A sloping plastic bezel tops the front of a machine, and at each front corner this part ties it down to the steel front frame against hands that push or lift it. The frame offers an upright ear, 14 mm wide, with a 4.5 mm hole that a screwdriver reaches only from behind; measured from that hole on the ear's front face, the bezel offers two hollow bosses, 6.4 mm across with 2.5 mm pilot holes, whose ends lie 10.7 mm forward and 13.9 down, and 29.2 forward and 23.8 down, both facing down and back on a plane that falls forward at 28°. Width is limited to 15 mm, the place is damp at times, and 4,000 are used a year, half of them on each side.

Two faces at a fixed angle have to be joined where no hand can hold a nut. A folded strip of 2 mm galvanised steel does it: laser-cut, bent once, then drilled and tapped in a jig.

The upright leg lies on the front of the ear and has an M4 thread cut straight into it. Two millimetres give 2 / 0.7, nearly three turns, so the screw comes from behind and needs no nut. The other leg falls forward at 28°, which leaves 118° between the legs, and lies flat under both bosses.

That leg is 38 mm long. Its two 3.4 mm holes are 21 mm apart, under the bosses, and pass 2.9 mm tapping screws driven from below. Two screws also stop the bezel's corner from turning about one of them.

The strip is 14 mm wide, as wide as the ear. All holes lie on its centre line, so one part fits left and right.

The model, in OpenSCAD:

```openscad
// Bezel stay. Ties a front corner of the bezel down to an ear of the front frame; that screw is driven from behind, with the top cover off
// Drawn at its depth and height in the machine, y forward and z up from the floor, but midway between the two corners, which lie at x = -175 and 175: the ear's hole meets its front face at x = 0, y = 915.2, z = 1038.5

$fn = 96;

SHEET = 1.2;
PLATE = 2;
CLEARANCE = 3.4;  // for the 2.9 mm tapping screws
TAPPED = 4;  // M4
FRONT_Y = 914;
FRONT_FACE = FRONT_Y + SHEET;
SLOPE_ANGLE = 28;
BEZEL_STAY_W = 14;
BEZEL_STAY_L = 38;
BEZEL_STAY_Z = [1028, 1044];
BEZEL_SCREW_Z = 1038.5;
STAY_BOSS_AT = [11, 32];
eps = 0.01;

BEND = 90 - SLOPE_ANGLE;
INSIDE = PLATE;  // inside radius of the bend
OUTSIDE = INSIDE + PLATE;

function arc(middle, r, from, to, steps = 24) =
    [for (i = [0:steps])
        let (a = from + (to - from) * i / steps)
        middle + r * [cos(a), sin(a)]];

// Bent sheet, seen from the side: y to the right, z up
module profile() {
    knee = [FRONT_FACE, BEZEL_STAY_Z[0]];
    tip = knee + BEZEL_STAY_L * [cos(SLOPE_ANGLE), -sin(SLOPE_ANGLE)];
    middle = knee + OUTSIDE * [1, tan(BEND / 2)];

    polygon(concat(
        [[FRONT_FACE, BEZEL_STAY_Z[1]]],
        arc(middle, OUTSIDE, 180, 180 + BEND),
        [tip, tip + PLATE * [sin(SLOPE_ANGLE), cos(SLOPE_ANGLE)]],
        arc(middle, INSIDE, 180 + BEND, 180),
        [[FRONT_FACE + PLATE, BEZEL_STAY_Z[1]]]
    ));
}

// Clearance holes under screw heads, along the sloping leg
module drill(depth = 4) {
    translate([0, FRONT_FACE, BEZEL_STAY_Z[0]])
        rotate([-SLOPE_ANGLE, 0, 0])
            for (v = STAY_BOSS_AT)
                translate([0, v, -eps])
                    cylinder(d = CLEARANCE, h = depth + eps);
}

// Tapped hole in the upright leg
module tap(depth = 8) {
    translate([0, FRONT_Y, BEZEL_SCREW_Z])
        rotate([-90, 0, 0])
            cylinder(d = TAPPED, h = depth);
}

difference() {
    rotate([90, 0, 90])
        linear_extrude(height = BEZEL_STAY_W, center = true)
            profile();
    drill();
    tap();
}
```
